A belt roller turns on two 6204 bearings round a fixed axle that is clamped between two side plates. Something has to keep each outer bearing face at its distance from the plate, without squeezing the bearing.

From the roller's middle, the bearing's outer face is at 252 and the plate's inner face at 300. The axle ends at 300 and is 19.99 across here. The bearing's inner ring is 28.6 outside; beyond that diameter lie the seal and the turning ring, which must not be touched. The rings slide on the axle, and the roller should float 0.5 each way. Only small side forces from a wandering belt reach this piece. Each conveyor has four, so 240 a year, in a dry hall.

The axle's own length takes the clamping force, so this piece may be shorter than its gap. The gap is 300 − 252 = 48; at 47.5 long, the spacer leaves the 0.5 of float and can never pinch the bearing.

I turn a plain sleeve from S235 tube, faced at both ends so that it meets ring and plate squarely, and plate it with zinc. The bore of 20.2 slides over the 19.99 axle.

Outside it is 27. That keeps it within the 28.6 inner ring and off the seal. With the 0.5 chamfers, the face that touches the ring is 26 across outside and 21.2 inside, ample for light side forces. The chamfers also take off the burrs and help the sleeve onto the axle. Both ends are the same, so it can't go on the wrong way round.

The part in CadQuery (millimetres):

```python
"""Roller spacer. z = 0 is its end toward the bearing, 252.5 from the roller's middle; z points to the plate."""

import cadquery as cq

HALF_W = 300  # from the roller's middle to the plate's inner face
PULLEY_L = 520
HUB_RECESS = 8
SPACER_D = 27
SPACER_BORE = 20.2
END_PLAY = 0.5
EDGE = 0.5
HUB_X = PULLEY_L / 2 - HUB_RECESS

length = HALF_W - HUB_X - END_PLAY

result = (
    cq.Workplane("XY")
    .circle(SPACER_D / 2)
    .circle(SPACER_BORE / 2)
    .extrude(length)
    .faces("<Z or >Z")
    .edges()
    .chamfer(EDGE)
)
```
